- Holds the bearing of a welding robot's turning tool flange, and the seal in front of it.
- Datum: the wrist's front face, x = 0, with x pointing to the tool.
- Crossed roller bearing: 70 × 86 × 8, from x = −3 to 5. Its outer ring must be clamped.
- Lip seal 75 × 81 × 2.8; its track on the flange runs from x = 5 to 9.
- From x = 9 the flange is 88 mm across and turns.
- The wrist has four M4 threads on an 84 mm square.
- The tilting moment is 56 N m at most.
- Spatter and dust in front, grease behind.
- A mark on the upper edge shows the flange's zero.
- 1,500 are needed a year.

To clamp the bearing, the part must touch its outer ring before it touches the wrist. Its back therefore stays 0.1 mm off the wrist's face, and sealant fills the gap. The 86 mm seat grips the ring up to x = 5, where a step to 81 mm presses on it. The same 81 mm bore holds the seal, flush with the front at x = 8. That leaves 1 mm to the turning flange. The seal is made some tenths of a millimetre larger than its bore, and a sharp front edge can shave it as it is pressed in. This edge therefore has a lead-in 0.5 mm long at 20°, which opens the mouth to 81.4 mm and leaves 2.3 of the seal's 2.8 mm in the full bore.

Bearing and seal seats are cut in one set-up, so that the lip runs true. The outside can stay as cast, so this is a gravity die casting in A356.

The moment pulls each screw with 56 / 0.084 / 2 = 333 N, far below an M4's preload. The heads are sunk 4 mm. The sides bulge to 108 mm, which leaves 11 mm of metal beside the bearing. A drilled dimple in the upper edge is the zero mark.

The model, in build123d:

```python
"""Bearing retainer. The origin is the wrist's centre: the wrist's front face, x = 0 in the brief, lies at x = 68 here."""

import math
from build123d import *

def grid(xs, ys):
    return [(x, y) for x in xs for y in ys]


LOWER_ARM = 760
UPPER_ARM = 1082
LEAD_IN = 0.5
MARK = 3
CLEAR = {3: 3.4, 4: 4.5, 5: 5.5, 6: 6.6, 8: 9, 10: 11, 12: 13.5, 16: 18}
SPOTFACE = {3: 6.5, 4: 8, 5: 10, 6: 11, 8: 14.5, 10: 17.5, 16: 32}
ZERO_MARKS = {"lower arm": [("X", -88, (-70, LOWER_ARM))], "elbow housing": [("X", -96.5, (-45, 0)), ("Z", 279, (284, 0))], "arm tube": [("Z", 74, (326, 0))],
              "fork": [("Z", 46.5, (UPPER_ARM, 42))], "wrist body": [("Z", 47, (0, 31))], "retainer": [("Z", 52.5, (72, 0))], "flange": [("Z", 44, (82, 0))]}
WRIST_FRONT = 68
RETAINER = [(way * y, way * z, r) for way in (1, -1) for y, z, r in ((44, -47, 5.5), (14, 0, 40), (44, 47, 5.5))]
RETAINER_BACK = WRIST_FRONT + 0.1  # it clamps the bearing's outer ring, and sealant fills this gap
RETAINER_FRONT, RETAINER_SCREWS = 76, grid((-42, 42), (-42, 42))
CROSS_ROLLER = (70, 86, 8)
CROSS_ROLLER_AT = 65
AXES = {"X": (Plane.YZ, 1), "Y": (Plane.XZ, -1), "Z": (Plane.XY, 1)}
CUT, CENTRE = Mode.SUBTRACT, ((0, 0),)


def plane(axis, t):
    base, sign = AXES[axis]
    return base.offset(sign * t)


def point(axis, t, at=(0, 0)):
    return plane(axis, t).from_local_coords(Vector(*at))


def outline(circles, grow=0):
    """The face inside a band that runs anticlockwise round the circles."""
    if len(circles) == 1:
        return Face(Wire.make_circle(circles[0][2] + grow, Plane((*circles[0][:2], 0))))
    circles, lines, edges = [(Vector(x, y), r + grow) for x, y, r in circles], [], []
    for (a, ra), (b, rb) in zip(circles, circles[1:] + circles[:1]):
        way, lean = (b - a).normalized(), (ra - rb) / (b - a).length
        normal = way * lean + Vector(way.Y, -way.X) * math.sqrt(1 - lean ** 2)
        lines.append((a + normal * ra, b + normal * rb))
    for (p, q), (r, _) in zip(lines, lines[1:] + lines[:1]):
        edges += [Edge.make_line(p, q), Edge.make_tangent_arc(q, (q - p).normalized(), r)]
    return Face(Wire(edges))


def polygon(points):
    return Face(Wire.make_polygon(points))


def slab(axis, sketch, a, b, taper=0, edge=0):
    """A sketch or outline extruded from a to b, with draft and a rounded far edge."""
    sketch = outline(sketch) if isinstance(sketch, list) else sketch
    way = point(axis, math.copysign(1, b - a))
    face = (plane(axis, a) * sketch).face()
    with BuildPart() as block:
        extrude(face, abs(b - a), dir=way)
        if taper:
            draft(block.faces().sort_by(Axis((0, 0, 0), way))[1:-1], Plane(point(axis, a), z_dir=way), taper)
        if edge:
            fillet(block.faces().sort_by(Axis((0, 0, 0), way))[-1].edges(), edge)
    return block.part


def revolved(axis, profile, at=(0, 0)):
    section = polygon([point(axis, t, (at[0] + d / 2, at[1])) for d, t in profile])
    return Solid.revolve(section, 360, Axis(point(axis, 0, at), point(axis, 1)))


def turned(axis, profile, points=CENTRE, mode=Mode.ADD):
    add([revolved(axis, profile, at) for at in points], mode=mode)


def rod(axis, d, a, b, points=CENTRE, mode=Mode.ADD, taper=0):
    turned(axis, [(0, a), (d, a), (d - 2 * abs(b - a) * math.tan(math.radians(taper)), b), (0, b)], points, mode)


def hole(axis, d, a, b, points=CENTRE):
    rod(axis, d, a, b, points, CUT)


def bore(axis, d, a, b, points=CENTRE):
    """A seat with a lead-in at its mouth a."""
    lead = math.copysign(LEAD_IN, b - a)
    turned(axis, [(0, a), (d + 2 * LEAD_IN, a), (d, a + lead), (d, b), (0, b)], points, CUT)


def zero_marks(piece):
    for axis, t, at in ZERO_MARKS[piece]:
        out = math.copysign(1, t)
        turned(axis, [(0, t + out), (MARK, t + out), (MARK, t - out), (0, t - out * (1 + 0.3 * MARK))], [at], CUT)


def faced(axis, t, way):
    """Takes off the stock that lies beyond t."""
    add(slab(axis, Face.make_rect(3000, 3000), t, t + way * 50), mode=CUT)


def retainer_casting():
    with BuildPart() as retainer:
        add(slab("X", RETAINER, WRIST_FRONT - 1, RETAINER_FRONT, 2, 1.5))
        rod("X", 78, RETAINER_FRONT, WRIST_FRONT - 1, mode=CUT, taper=3)
    return retainer.part


with BuildPart() as retainer:
    add(retainer_casting())
    faced("X", RETAINER_BACK, -1)
    bore("X", CROSS_ROLLER[1], RETAINER_BACK, CROSS_ROLLER_AT + CROSS_ROLLER[2])
    mouth = 81 + 2 * LEAD_IN * math.tan(math.radians(20))  # a lead-in of 20 degrees, so that the seal isn't shaved as it is pressed in
    turned("X", [(0, RETAINER_FRONT), (mouth, RETAINER_FRONT), (81, RETAINER_FRONT - LEAD_IN), (81, WRIST_FRONT), (0, WRIST_FRONT)], mode=CUT)  # lip seal 75 x 81
    hole("X", CLEAR[4], WRIST_FRONT, RETAINER_FRONT, RETAINER_SCREWS)
    hole("X", SPOTFACE[4], RETAINER_FRONT - 4, RETAINER_FRONT, RETAINER_SCREWS)
    zero_marks("retainer")

result = retainer.part
```
